- Running surface for the lip seal of a washed-down motor, so that the softer stainless shaft does not wear.
- Shaft: 20.01 mm across, up to 6,000 rpm. Datum: the front face of the bearing's inner ring, which the sleeve stands against.
- At 11 mm the shaft steps down to 16 mm, and a customer's hub may stop there. Nothing may stand beyond it.
- Seal: PTFE lip for a 25 mm shaft, touching between 4.9 and 6.5 mm from the datum. It is pushed on from the front, also when it is renewed in service.
- Water and mild alkaline cleaner reach the front end. No water may creep under the sleeve, and it must turn with the shaft.
- 3,000 a year.

The lip slides at π × 0.025 × 100 = 7.9 m/s, in water at times. That asks for a hard surface that does not rust, so the sleeve is 420 stainless: turned, hardened, then ground inside and out.

It is 25 mm outside and 11 mm long, which fills the journal from the bearing to the step without standing in a hub's way. The wall is 2.5 mm.

The bore is 0.025 mm smaller than the shaft. This press fit drives the sleeve and closes the path beneath it. A 0.5 mm chamfer at the bearing end starts it on the shaft.

The front end narrows by 1.25 mm in radius over 3 mm, to 22.5 mm, to lead a new lip on, and its front edge is rounded to 0.5 mm. The cone ends 1.5 mm from where the lip runs, and leaves 1.3 mm of wall at the front.

The usual lead-in for a lip seal on a 25 mm shaft starts at 22.5 mm or less. A smaller cone, of 0.4 mm in radius over 1 mm, starts at 24.2 mm. That is 1.7 mm too wide, and a tighter lip can be cut on its front edge.

The model, in CadQuery:

```python
"""Wear sleeve."""

import cadquery as cq

LEAD_IN = 0.5
FRONT_BEARING, FRONT_BEARING_Z = (20, 47, 14), -25          # 6204, and its rear face, measured from the shaft's step
SEAL = (25, 40, 7)
JOURNAL_TIGHT = 0.01
SLEEVE_TIGHT = 0.025

FRONT_SHOULDER = FRONT_BEARING_Z + FRONT_BEARING[2]
JOURNAL_R = (FRONT_BEARING[0] + JOURNAL_TIGHT) / 2
SLEEVE_L, SLEEVE_BORE_R = -FRONT_SHOULDER, JOURNAL_R - SLEEVE_TIGHT / 2
SLEEVE_NOSE = (1.25, 3, 0.5)                # leads a new lip on: depth in radius, length, and rounding of the front edge

r = SEAL[0] / 2
sleeve = (
    cq.Workplane("XZ")
    .polyline([
        (SLEEVE_BORE_R, SLEEVE_L),
        (r - SLEEVE_NOSE[0], SLEEVE_L),
        (r, SLEEVE_L - SLEEVE_NOSE[1]),
        (r, 0),
        (SLEEVE_BORE_R + LEAD_IN, 0),
        (SLEEVE_BORE_R, LEAD_IN),
    ])
    .close()
    .revolve(360, (0, 0, 0), (0, 1, 0))
    .faces(">Z")
    .edges(cq.selectors.RadiusNthSelector(-1))
    .fillet(SLEEVE_NOSE[2])
)

result = sleeve
```
